This is the face of a reception robot: the white panel round its screen. Volume is 300 a year, so expensive tools are out.

The datum is the screen's centre on the panel's outer face, 830 mm above the floor. The face leans back 9 degrees.
- Screen glass: 336 x 598 mm, flush, 4 mm thick.
- Microphone slot: 113 x 9 mm, centred 337 mm up.
- Depth camera window: 130 x 29 mm with round ends, centred 344 mm down.
- The side covers leave 393 mm between them.
- Below, the panel ends over a curved base top, 343 mm above the floor in the middle and about 12 mm higher at the sides.
- On top it continues over the shoulders, which rise 9 degrees to the rear, and meets the rear panel 145 mm behind the datum. The side covers lie 2 mm deeper, with a 28 mm outer radius at that bend.
- A collar 224 mm wide stands in the middle of the shoulders.

Visitors lean on it, and it is wiped daily. No screw may show.

The shape is a flat sheet with a single bend of 72 degrees, from the leaning face to the rising shoulders. A forming tool would buy nothing here, so the panel is bent hot over a form from 4 mm ABS sheet, then cut out and painted. The microphone slot ends 7 mm from the bend and the collar's notch runs into it, so the heat would distort them if they were cut first. The sheet is as thick as the glass, which lets both lie flush.

The bend has a 26 mm inside radius, which gives 30 mm outside; the side covers follow it 2 mm deeper. The panel is 392 mm wide, with 0.5 mm of seam at each side. The screen opening has the same 0.5 mm all round, and leaves borders of 27.5 mm.

The lower edge is one shallow arc that rises 12 mm to corners of 10 mm radius. The base top falls slightly toward the sides, so the gap straight below the edge grows from about 8 mm in the middle to about 20 mm near the corners. A notch 225 mm wide clears the collar, and leaves two strips that run back over the shoulders. The face has no screw holes; its fixings are glued on behind.

The part in FreeCAD (millimetres):

```python
"""Front panel, as it stands on the robot: the front looks to -Y, and Z is 0 on the floor. The brief's datum lies at (0, -120, 830)."""

import math

import FreeCAD as App
import Part
from FreeCAD import Vector

FLARE_ROWS = [
    (224, 262, 278, 278, 900, 134, 134),
    (250, 260, 274, 273, 950, 130, 132),
    (280, 255, 260, 260, 1200, 116, 124),
    (305, 248, 236, 245, 1900, 96, 114),
    (325, 242, 207, 231, 4000, 72, 104),
    (345, 236, 191, 215, 9000, 52, 92),
    (378, 227, 186, 188, 15000, 40, 68),
    (410, 220, 181, 162, 20000, 32, 44),
]
FLARE_BOTTOM = FLARE_ROWS[0][0]
AXIS_Y = 25  # neck and shoulders lie this far behind the wheels
SCREEN_Y, SCREEN_Z, LEAN, SCREEN_W, SCREEN_H = -120, 830, 9, 336, 598
PANEL_W, PANEL_T, PANEL_BOTTOM, SEAM = 392, 4, 343, 0.5
PANEL_BOW, PANEL_CORNER = 12, 10  # the front panel's lower edge rises this far to its rounded corners
FRONT_CORNER_Z, TOP_RISE, FRONT_RADIUS = 1196, 9, 30
NOTCH_ANGLE = 30  # the collar's notch ends on the bend, where its radius rises this steeply from the level
MIC_SLOT, MIC_SLOT_AT = (113, 9), 337  # "at": up the front panel from the screen's centre
DEPTH_WINDOW = (130, 29)
DEPTH_WINDOW_AT = -344
COLLAR_W = 224
COLLAR_TOP = 1240


def sin(degrees):
    return math.sin(math.radians(degrees))


def cos(degrees):
    return math.cos(math.radians(degrees))


def tan(degrees):
    return math.tan(math.radians(degrees))


def rounded_face(points):
    """A polygon in XY; a third number at a corner is its radius."""
    corners = [Vector(p[0], p[1], 0) for p in points]
    starts, ends, arcs = [], [], []
    for i, p in enumerate(corners):
        radius = points[i][2] if len(points[i]) > 2 else 0
        if not radius:
            starts.append(p)
            ends.append(p)
            arcs.append(None)
            continue
        a = (corners[i - 1] - p).normalize()
        b = (corners[(i + 1) % len(corners)] - p).normalize()
        half = a.getAngle(b) / 2
        start = p + a * (radius / math.tan(half))
        end = p + b * (radius / math.tan(half))
        middle = p + (a + b).normalize() * (radius / math.sin(half) - radius)
        starts.append(start)
        ends.append(end)
        arcs.append(Part.Arc(start, middle, end).toShape())
    edges = []
    for i, arc in enumerate(arcs):
        edges.append(Part.LineSegment(ends[i - 1], starts[i]).toShape())
        if arc:
            edges.append(arc)
    return Part.Face(Part.Wire(edges))


def prism(face, plane, low, high):
    """A face in XY, extruded from low to high, then set on the plane."""
    solid = face.translated(Vector(0, 0, low)).extrude(Vector(0, 0, high - low))
    return solid.transformed(plane.toMatrix())


FRONT_CORNER = Vector(SCREEN_Y + (FRONT_CORNER_Z - SCREEN_Z) * tan(LEAN), FRONT_CORNER_Z, 0)


def front_y(z, depth=0):
    return SCREEN_Y + (z - SCREEN_Z) * tan(LEAN) + depth / cos(LEAN)


def top_z(y, depth=0):
    return FRONT_CORNER_Z + (y - FRONT_CORNER.x) * tan(TOP_RISE) - depth / cos(TOP_RISE)


def top_corner(edge, depth):
    """Where the face meets the top, both taken so deep inside."""
    z = FRONT_CORNER_Z
    for _ in range(12):
        z = top_z(edge(z, depth), depth)
    return edge(z, depth), z


SIDE = App.Placement(Vector(0, 0, 0), App.Rotation(Vector(1, 1, 1), 120))  # x along Y, y along Z
FRONT = App.Placement(Vector(0, SCREEN_Y, SCREEN_Z), App.Rotation(Vector(1, 0, 0), 90 - LEAN))  # the front panel's face


def collar_notch(edge, radius, way):
    """The room for the collar, seen from the side: it ends square to the bend."""
    y, z = top_corner(edge, radius)
    out = (y + way * 2 * radius * cos(NOTCH_ANGLE), z + 2 * radius * sin(NOTCH_ANGLE))
    return rounded_face([(y, z), out, (out[0], COLLAR_TOP), (AXIS_Y - way * 10, COLLAR_TOP), (AXIS_Y - way * 10, z)])


def mic_slot():
    x, y = MIC_SLOT[0] / 2, MIC_SLOT[1] / 2
    return rounded_face([(-x, -y, 7), (x, -y, 7), (x, y, 1.5), (-x, y, 1.5)])


def depth_window():
    r = DEPTH_WINDOW[1] / 2
    x = DEPTH_WINDOW[0] / 2 - r
    return Part.Face(Part.Wire([
        Part.LineSegment(Vector(-x, -r, 0), Vector(x, -r, 0)).toShape(),
        Part.Arc(Vector(x, -r, 0), Vector(x + r, 0, 0), Vector(x, r, 0)).toShape(),
        Part.LineSegment(Vector(x, r, 0), Vector(-x, r, 0)).toShape(),
        Part.Arc(Vector(-x, r, 0), Vector(-x - r, 0, 0), Vector(-x, -r, 0)).toShape(),
    ]))


def front_outline():
    """Square to the front panel's face: straight sides, and a lower edge that rises in a bow toward them."""
    half, low = PANEL_W / 2, (PANEL_BOTTOM - SCREEN_Z) / cos(LEAN)
    bow_radius = (half**2 + PANEL_BOW**2) / (2 * PANEL_BOW)
    bow_centre = Vector(0, low + bow_radius, 0)
    x = half - PANEL_CORNER
    corner = Vector(x, bow_centre.y - math.sqrt((bow_radius - PANEL_CORNER) ** 2 - x**2), 0)
    way = (corner - bow_centre).normalize()
    start = bow_centre + way * bow_radius
    middle = corner + (way + Vector(1, 0, 0)).normalize() * PANEL_CORNER
    end = Vector(half, corner.y, 0)

    def left(p):
        return Vector(-p.x, p.y, 0)

    top = Vector(half, SCREEN_H, 0)
    return Part.Face(Part.Wire([
        Part.Arc(left(start), Vector(0, low, 0), start).toShape(),
        Part.Arc(start, middle, end).toShape(),
        Part.LineSegment(end, top).toShape(),
        Part.LineSegment(top, left(top)).toShape(),
        Part.LineSegment(left(top), left(end)).toShape(),
        Part.Arc(left(end), left(middle), left(start)).toShape(),
    ]))


seam = AXIS_Y - SEAM / 2
section = rounded_face([
    (seam, top_z(seam)),
    (*top_corner(front_y, 0), FRONT_RADIUS),
    (front_y(FLARE_BOTTOM), FLARE_BOTTOM),
    (front_y(FLARE_BOTTOM) + PANEL_T * cos(LEAN), FLARE_BOTTOM - PANEL_T * sin(LEAN)),
    (*top_corner(front_y, PANEL_T), FRONT_RADIUS - PANEL_T),
    (seam + PANEL_T * sin(TOP_RISE), top_z(seam) - PANEL_T * cos(TOP_RISE)),
])
panel = prism(section, SIDE, -PANEL_W, PANEL_W)
panel = panel.common(prism(front_outline(), FRONT, -PANEL_W, PANEL_W))

notch_half = COLLAR_W / 2 + SEAM
panel = panel.cut(prism(collar_notch(front_y, FRONT_RADIUS, -1), SIDE, -notch_half, notch_half))

x, y = SCREEN_W / 2 + SEAM, SCREEN_H / 2 + SEAM
openings = [
    rounded_face([(-x, -y, 5), (x, -y, 5), (x, y, 5), (-x, y, 5)]),
    mic_slot().translated(Vector(0, MIC_SLOT_AT, 0)),
    depth_window().translated(Vector(0, DEPTH_WINDOW_AT, 0)),
]
for opening in openings:
    panel = panel.cut(prism(opening, FRONT, -2 * PANEL_T, PANEL_T))

result = panel.removeSplitter()
Part.show(result)
```
